A single-phase car connector has two unused contact ways, but three-phase cars still bring a 6 mm pin to each. Something must fill the way, let the pin in without gripping it, and keep water from passing to the back. The way is a hole in a nylon nose, 9.5 mm wide just inside its rear face, which is the datum, and narrowing to 8.9 mm at a lip 31.7 mm ahead, whose opening is 7.4 mm. Behind the datum a nylon ring, 11.4 mm wide inside and 3 mm high, surrounds the way. The pin enters through the lip by at most 24 mm. A retainer plate has a boss, 10.8 mm wide with a 6.3 mm hole, that reaches into the nylon ring and ends 2.2 mm behind the datum. A 7 × 1.5 mm O-ring is available, and no wire is attached.

Nothing here springs, is crimped or carries current, so cost decides: free-cutting C360 brass, turned from bar. It is specified silver-plated, which cost doesn't support: nickel would protect the brass for less.

The body is 8.4 mm, and its tip ends 0.2 mm short of the lip. The bore is 6.2 mm and 26.5 mm deep, so the pin enters with 0.1 mm all round and doesn't bottom; a countersink at the mouth guides it. I leave the wall unslit, since fingers would only add friction.

The O-ring sits in a groove 2 mm wide with a 7.1 mm root, close to the rear face. The hole leaves it 1.2 mm of its 1.5 mm, a squeeze of about 19%. Behind it an 11 mm collar, 2 mm thick, is caught by the retainer with 0.2 mm of float. A 6 mm barrel, bored like a crimp barrel, fills the retainer's hole. With no wire to take, that bore does nothing and can be left undrilled.

The model, in FreeCAD:

```python
"""Blank socket. z = 0 lies 4 mm ahead of the nose's rear face; the pin enters at the +z end."""

import FreeCAD as App
import Part
from FreeCAD import Vector

WALL = 3
BARREL, BARREL_BORE, BARREL_L = 6, 3.6, 12  # sized like a crimp barrel for 6 mm2, but takes no wire
NOSE_L = 34.5
WELL_DEPTH = 35.5
FLOOR, TUBE_END = NOSE_L - WELL_DEPTH, NOSE_L - 5.5  # floor of the nose's well, and front end of the tube round the way
TUBE_LIP = 1.3
BLANK = dict(bore=6.2, body=8.4, root=7.1, collar=11, barrel=BARREL, wire=BARREL_BORE)  # L2 and L3 have no wires: they seal their ways, and don't grip the pins
SOCKET_TIP = TUBE_END - TUBE_LIP - 0.2
SOCKET_FLOOR = 1
ORING_GROOVE = 2
SOCKET_SEAT = FLOOR - WALL
SOCKET_BACK = -6
SOCKET_END = SOCKET_BACK - BARREL_L


def cylinder(r, z0, z1):
    """A cylinder about z from z0 up to z1."""
    return Part.makeCylinder(r, z1 - z0, Vector(0, 0, z0))


body, root, collar, barrel, bore, wire = (BLANK[k] / 2 for k in ("body", "root", "collar", "barrel", "bore", "wire"))
tip = SOCKET_TIP
groove_end = SOCKET_SEAT + ORING_GROOVE

socket = cylinder(body, groove_end, tip).multiFuse([
    cylinder(root, SOCKET_SEAT, groove_end),
    cylinder(collar, SOCKET_BACK, SOCKET_SEAT),
    cylinder(barrel, SOCKET_END, SOCKET_BACK),
])

# 90 degree countersink at the mouth of the bore
sink = body - 0.4
sink_depth = sink - bore
socket = socket.cut(cylinder(bore, SOCKET_FLOOR, tip))
socket = socket.cut(Part.makeCone(bore, sink, sink_depth, Vector(0, 0, tip - sink_depth)))
socket = socket.cut(cylinder(wire, SOCKET_END, SOCKET_BACK - 2))

result = socket.removeSplitter()
Part.show(result)
```
